Please design the piece that joins a gearmotor to a worm gear case. It also keeps the worm in: the worm pushes outwards on it with up to 1.41 kN, through a shim ring of 18 x 24 mm.

Look at the case's end face, with y measured from the output shaft's axis and z from the back of the drive. Worm and motor share an axis at (28.75, 21). The face has two M4 threads at (14, 9.5) and (14, 32.5); beyond the worm there is no room for more. It is flat down to y = -4. A round cover surrounds the motor, with an inner radius of 18 mm about (25.5, 21). Next to the case it is wider: from z = 4 to z = 38 it also leaves room within 43.5 mm of the output shaft's axis, which lies 33 mm behind the end face.

The motor is 28 mm across, with a 12 mm pilot and four M3 threads, 6.5 mm deep, on a 20 mm circle at 45°. Its shaft enters the worm and should settle the alignment. Each machine has two drives, so 800 a year.

The push acts 14.75 mm beyond the only two screws, so the piece works as a lever. I let it reach down to y = -2, where its heel presses on the case. The screws then hold 1.41 x 30.75 / 16 = 2.7 kN between them.

Bending is worst at the screw line: 1,410 N x 14.75 mm = 20.8 N m. There the plate is 33 mm wide less two 4.5 mm holes. At 6 mm thickness that gives 144 MPa; at 5 mm it would be 208, about the yield of stainless 304. So it is 6 mm stainless plate, laser-cut.

The round end has a radius of 17.4 mm, 0.6 mm inside the cover. The pilot hole is reamed to 12 mm. The motor's screws are countersunk on the case side, because the shim ring lies across their heads. The 4.5 mm holes leave the M4 screws some play, so the motor's shaft can find its line before they are tightened.

The part in FreeCAD (millimetres):

```python
"""Motor plate. Carries the gearmotor, and takes the worm's forward thrust, on its heel and two screws. These have play, so that the motor's shaft aligns it. Its x and y are the brief's y and z; z = 0 is the side on the case, and the motor sits on the other."""

import math
import FreeCAD as App
import Part
from FreeCAD import Vector

WALL = 2.5
BARREL_R = 20.5
BARREL_Y = 25.5
SEAM_Z = 21
MODULE = 1.25
TEETH = 34
WORM_D = 15
WORM_Y = (MODULE * TEETH + WORM_D) / 2
PLATE_T = 6
PLATE_EAR_AT = (14, 11.5)
PLATE_HEEL = -2
MOTOR_PCD = 20
MOTOR_PILOT = 12
UP, DOWN = Vector(0, 0, 1), Vector(0, 0, -1)


def sin(a):
    return math.sin(math.radians(a))


def cos(a):
    return math.cos(math.radians(a))


def polar(r, a, centre=(0, 0)):
    return centre[0] + r * cos(a), centre[1] + r * sin(a)


def hull(circles):
    """A taut band round circles (x, y, radius), listed anticlockwise."""
    ways = [math.degrees(math.atan2(b[1] - a[1], b[0] - a[0]) - math.acos((a[2] - b[2]) / math.dist(a[:2], b[:2]))) for a, b in zip(circles, circles[1:] + circles[:1])]
    edges = []
    for k, c in enumerate(circles):
        start, sweep, ahead = ways[k - 1], (ways[k] - ways[k - 1]) % 360, circles[(k + 1) % len(circles)]
        a, b, d = [Vector(*polar(c[2], start + sweep * f, c), 0) for f in (0, 0.5, 1)]
        edges.append(Part.Arc(a, b, d).toShape())
        edges.append(Part.LineSegment(d, Vector(*polar(ahead[2], ways[k], ahead), 0)).toShape())
    return Part.Face(Part.Wire(edges))


def cut_bore(shape, at, along, d, depth, sink=0):
    """Cut a through bore; sink: a 90 degree countersink's diameter."""
    start = at - along * 0.5
    shape = shape.cut(Part.makeCylinder(d / 2, depth + 1, start, along))
    if sink:
        r = sink / 2 + 0.5
        shape = shape.cut(Part.makeCone(r, 0, r, start, along))
    return shape


MOTOR_SCREWS = [polar(MOTOR_PCD / 2, a, (WORM_Y, SEAM_Z)) for a in (45, 135, 225, 315)]
PLATE_EARS = [(PLATE_EAR_AT[0], SEAM_Z + s * PLATE_EAR_AT[1]) for s in (-1, 1)]

ears = [(*p, 5) for p in PLATE_EARS]
band = hull([(BARREL_Y, SEAM_Z, BARREL_R - WALL - 0.6), ears[1], *[(PLATE_HEEL + 3, z, 3) for _, z in reversed(PLATE_EARS)], ears[0]])
plate = band.extrude(Vector(0, 0, PLATE_T))
for p in MOTOR_SCREWS:
    plate = cut_bore(plate, Vector(*p, 0), UP, 3.4, PLATE_T, sink=6.8)
for p in PLATE_EARS:
    plate = cut_bore(plate, Vector(*p, PLATE_T), DOWN, 4.5, PLATE_T)
plate = cut_bore(plate, Vector(WORM_Y, SEAM_Z, PLATE_T), DOWN, MOTOR_PILOT, PLATE_T, sink=MOTOR_PILOT + 0.8)

result = plate
Part.show(result)
```
